This is the main beam of a balanced lifting arm, 20 a year. It is welded between two pivot blocks, each 60 mm square seen from the side and 100 mm wide, with their pivots 900 mm apart. The blocks turn between fork plates 104 mm apart, which reach about 40 mm out from the pivots, past the blocks' ends. A 28 mm rod runs parallel above the beam, and its axis comes as near as 58 mm to the line of the pivots. The rod ends in blocks 40 mm high, and with the arm at its lowest one of them lies over the beam. The tip carries 1.8 kN downward, the beam is pressed lengthwise with 25 kN, and a load held out sideways twists it with 1.4 kN m. Three conduit clips, each on one M5 screw, sit on one side, 170, 420 and 660 mm from the root pivot.

Bending, thrust and twist together call for a closed section. I take a rectangular tube in S355, 100 x 60 x 5, laid flat and sawn to 840 mm, so that it meets both blocks all round.

The tube's sides lie flush with the blocks, and the fork plates pass both welds with 2 mm free on each side. On square ends a weld on the sides would stand proud and rub, or be mostly ground away. So both 60 mm high side walls have a bevel of 4 mm at 45 degrees on their outer edge at each end, and the inner 1 mm of the wall meets the block. The side welds fill these grooves and are then ground flush.

The rod decides the height. Half of 60 mm plus the rod's 14 mm radius leaves 14 mm free at the closest point, and the rod's end block, 20 mm from its axis, leaves 8 mm. A tube 100 mm high would hit both.

At the root block's edge, 1.8 kN x 870 mm over 27,500 mm3 gives 57 MPa, and the thrust adds 17. The twist makes 27 MPa of shear in the wall. In the side welds, which are 4 mm deep, that becomes 33, and the other two rise by less than a tenth. The stresses are low, and the tip sags about 2 mm under full load, which matters more to a worker placing a board.

The 5 mm wall is thick enough to tap directly for the three M5 clip screws, so no nuts are needed inside a tube that welding closes.

The model, in build123d:

```python
"""Lift beam."""

from functools import cache
from build123d import *

BEAM_LENGTH = 900
BEAM_W = 100
BEAM_H = 60
BEAM_WALL = 5
SIDE_BEVEL = 4  # on the side walls' ends, at 45 degrees
CLIP_AT = (170, 420, 660)
UP = (0, 0, 1)
BACK = (1, 0, 0)


def aim(x, y, z, way=UP):
    """The place of a hole's mouth or a screw's head, looking that way."""
    return Location(Plane((x, y, z), z_dir=way))


HANG = (Align.CENTER, Align.CENTER, Align.MAX)


def box_section(w, h, wall):
    """Hollow section with corners of 1.5 walls."""
    with BuildSketch() as section:
        RectangleRounded(w, h, 1.5 * wall)
        RectangleRounded(w - 2 * wall, h - 2 * wall, 0.5 * wall, mode=Mode.SUBTRACT)
    return section.sketch


def drilled(d, depth, places):
    """Holes through a wall of that depth."""
    with Locations(*places):
        Cylinder(d / 2, depth, align=HANG, mode=Mode.SUBTRACT)


@cache
def make_lift_beam():
    """z runs from the root pivot to the tip."""
    with BuildPart() as beam:
        extrude(Pos(0, 0, BEAM_H / 2) * box_section(BEAM_W, BEAM_H, BEAM_WALL), amount=BEAM_LENGTH - BEAM_H)
        drilled(5, BEAM_WALL, [aim(BEAM_W / 2, 0, s, BACK) for s in CLIP_AT])
        # grooves for the side welds, which are ground flush to pass the fork plates
        with Locations(*[aim(k * (BEAM_W / 2 - SIDE_BEVEL), 0, z, (-k, 0, way)) for k in (-1, 1) for z, way in ((BEAM_H / 2, 1), (BEAM_LENGTH - BEAM_H / 2, -1))]):
            Box(2 * BEAM_H, 2 * BEAM_H, SIDE_BEVEL, align=HANG, mode=Mode.SUBTRACT)
    return beam.part


result = make_lift_beam()
```
